The pinion that drives a servo's output gear carries the heaviest tooth load in the train: 1.55 N m, or about 560 N at the teeth, at stall. It turns at up to 333 rpm on a 2.285 mm hard pin, between a faster gear that ends at height 0 and a 4 mm bush whose face is at 7.3 mm. The output gear has 33 teeth (module 0.5, 25°, shift −0.4, tip 17.1 mm), stands 11 mm away at 0.1 to 4.6 mm and turns three times slower; a 2.2 mm thick wheel, pressed on from 4.8 to 7.0 mm, supplies the torque. On the far side, a 9 mm hub turns 9 mm away. Bores under 3 mm cannot be honed or ground; 5,000 a year.

With 33 teeth on the output gear, 3:1 gives 11 teeth of module 0.5. The shift of +0.4 thickens their roots and holds the centres at 11 mm. The root circle is 4.65 mm, so 1.16 mm of steel surrounds the bore.

Stainless steel 420 is turned, reamed, hobbed and hardened. The bore is reamed to 2.33 mm before hardening, because nothing can correct it later; the 0.045 mm over the pin allows for scatter and for the squeeze of the wheel.

The pinion is 7.2 mm long, so both the output mesh and the driving wheel lie within the length of its bore and neither overhangs.

Its top 2.2 mm of teeth are ground down to 5.9 mm to seat and key the wheel, which stops on the full teeth below. A plain shoulder, 4.4 mm across and 0.2 mm high, then meets the bush, so no tooth ends scrape the bronze.

The model, in CadQuery:

```python
"""Third pinion. Its lower end, the brief's height 0, is at z = 1.8."""

from math import acos, copysign, cos, pi, radians, sin, tan
import cadquery as cq

LOADED_BACKLASH = 0.012
PINION_3 = dict(module=0.5, teeth=11, shift=0.4, tip_d=6.8, pressure_angle=25, backlash=LOADED_BACKLASH)
WHEEL_3_Z, WHEEL_3_W = 6.6, 2.2
THRUST_H = 0.2
THRUST_3_D = 4.4
PINION_3_Z, WHEEL_3_TOP = 1.8, WHEEL_3_Z + WHEEL_3_W
STACK_TOP = WHEEL_3_TOP + THRUST_H
STUB_3_D = 5.9
STUB_CHAMFER = 0.2
PINION_BORE_D = 2.33  # still runs free after hardening, with the wheel pressed on


def polar(radius, angle):
    return radius * cos(angle), radius * sin(angle)


def gear_outline(module, teeth, shift, tip_d, pressure_angle, backlash):
    """Involute teeth, one of them on +x."""
    pressure = radians(pressure_angle)
    pitch_r, tip_r = module * teeth / 2, tip_d / 2
    base_r, root_r = pitch_r * cos(pressure), pitch_r - module * (1.25 - shift)
    thickness = module * (pi / 2 + 2 * shift * tan(pressure)) - backlash

    def half_tooth(radius):
        roll = acos(min(base_r / radius, 1))
        return thickness / (2 * pitch_r) + tan(pressure) - pressure - tan(roll) + roll

    radii = [root_r + (tip_r - root_r) * k / 5 for k in range(6)]
    step = 2 * pi / teeth
    outline = cq.Workplane("XY").moveTo(*polar(root_r, -half_tooth(root_r)))
    for middle in (k * step for k in range(teeth)):
        rising = [polar(r, middle - half_tooth(r)) for r in radii]
        falling = [polar(r, middle + half_tooth(r)) for r in reversed(radii)]
        outline = (
            outline.spline(rising[1:], includeCurrent=True)
            .threePointArc(polar(tip_r, middle), falling[0])
            .spline(falling[1:], includeCurrent=True)
            .threePointArc(polar(root_r, middle + step / 2), polar(root_r, middle + step - half_tooth(root_r)))
        )
    return outline.close()


def turned(profile):
    """A solid of revolution about z, from the (diameter, z) corners of its section."""
    return (
        cq.Workplane("XZ")
        .polyline([(d / 2, z) for d, z in profile])
        .close()
        .revolve(360, (0, 0, 0), (0, 1, 0))
    )


def toothed(profile, gear, bottom, top):
    """A turned blank, hobbed between two heights."""
    tip_d = gear["tip_d"]
    teeth = gear_outline(**{**gear, "tip_d": tip_d + 0.02}).extrude(top - bottom)
    gaps = cq.Workplane("XY").circle(tip_d).extrude(top - bottom).cut(teeth)
    return turned(profile).cut(gaps.translate((0, 0, bottom)))


def stub_profile(d, end, shoulder):
    """Ground-down teeth, from their chamfered end to the shoulder on which the wheel stops."""
    return [(d - 2 * STUB_CHAMFER, end), (d, end + copysign(STUB_CHAMFER, shoulder - end)), (d, shoulder)]


profile = [
    (PINION_BORE_D, STACK_TOP), (THRUST_3_D, STACK_TOP), (THRUST_3_D, WHEEL_3_TOP), *stub_profile(STUB_3_D, WHEEL_3_TOP, WHEEL_3_Z),
    (PINION_3["tip_d"], WHEEL_3_Z), (PINION_3["tip_d"], PINION_3_Z), (PINION_BORE_D, PINION_3_Z),
]

result = toothed(profile, PINION_3, PINION_3_Z, WHEEL_3_TOP)
```
